Top and both sides of a desk-side battery pack are to be closed by one removable piece, black outside, that slides off rearward and bears handling. Measured in mm, x from the centre plane, y from the pack's face and z from the table, the frame inside it reaches x ±69.6 and z 213.2, its lower edge is at z 5 and its rear at y 400; in front, a plastic lip from y 22 to 25 leaves room out to x ±71.1 and z 214.6. M3 threads wait in the frame on each side at z 19, y 31, 220 and 391, and at z 180, y 31 and 391, and must also earth the piece. The year's need is 3,000, with money for simple tooling.

An inverted U closes three sides without a seam. I use DC01 steel, 0.8 mm thick, powder coated. The outer faces stand at x ±70.5 and z 214, so the front edge tucks 3 mm under the lip, with 0.6 mm of play.

The legs are 209 mm deep and the top is only 141 mm wide. On a press brake the first leg would foul an ordinary punch as the second is folded. At 3,000 a year a cut-off and form die is worth having: one stroke pierces the flat strip, the next parts it and folds both legs.

Inside, 0.1 mm a side is left over the frame for the coat. The ten screw holes are 4 mm for M3, since bends lie between the two rows. Toothed washers under the heads cut through the coat and earth the cover.

The four lower corners are chamfered by 2 mm. Thin sides are the price of low weight: a hard knock will dent them.

The part in FreeCAD (millimetres):

```python
"""Cover. Inverted U that tucks under the bezel's lip."""

import FreeCAD as App
import Part
from FreeCAD import Vector

WIDTH = 145
HEIGHT = 216
DEPTH = 400
BEZEL_H = 213
BEZEL_D = 25
LIP = 3
COVER_T = 0.8
BEND_R = 1.0
SCREW_IN = 9
WIDE_HOLE = 4  # for M3, where bends or shrinkage lie between the holes
CASE_INSET = 2  # the cover lies this far inside the bezel's rim
FRONT_Y = BEZEL_D - LIP
COVER_X = WIDTH / 2 - CASE_INSET
COVER_Z = HEIGHT - CASE_INSET
BASE_Z = HEIGHT - BEZEL_H + CASE_INSET
COVER_SCREW_ZS, COVER_SCREW_Y = (19, 180), 220  # heights of the two rows, and place of the lower row's middle screw
COVER_CHAMFER = 2  # its four free corners


def block(x, z, r):
    """A block of half width x from the base up to z, with its two long top edges rounded."""
    box = Part.makeBox(2 * x, DEPTH - FRONT_Y, z - BASE_Z, Vector(-x, FRONT_Y, BASE_Z))
    bends = [e for e in box.Edges if e.CenterOfMass.z > z - 0.01 and abs(e.CenterOfMass.x) > x - 0.01]
    return box.makeFillet(r, bends)


def pierce(shape, places, d):
    """Round holes through both sides at each (y, z)."""
    length = 2 * COVER_X + 2
    holes = [Part.makeCylinder(d / 2, length, Vector(-length / 2, y, z), Vector(1, 0, 0)) for y, z in places]
    return shape.cut(holes)


END_YS = (FRONT_Y + SCREW_IN, DEPTH - SCREW_IN)
COVER_LOW_SCREWS = [(y, COVER_SCREW_ZS[0]) for y in (END_YS[0], COVER_SCREW_Y, END_YS[1])]
COVER_HIGH_SCREWS = [(y, COVER_SCREW_ZS[1]) for y in END_YS]
COVER_SCREWS = COVER_LOW_SCREWS + COVER_HIGH_SCREWS

cover = block(COVER_X, COVER_Z, BEND_R + COVER_T).cut(block(COVER_X - COVER_T, COVER_Z - COVER_T, BEND_R))
corners = [e for e in cover.Edges if e.CenterOfMass.z < BASE_Z + 0.01 and e.Length < 2 * COVER_T]
cover = cover.makeChamfer(COVER_CHAMFER, corners)
cover = pierce(cover, COVER_SCREWS, WIDE_HOLE)

result = cover
Part.show(result)
```
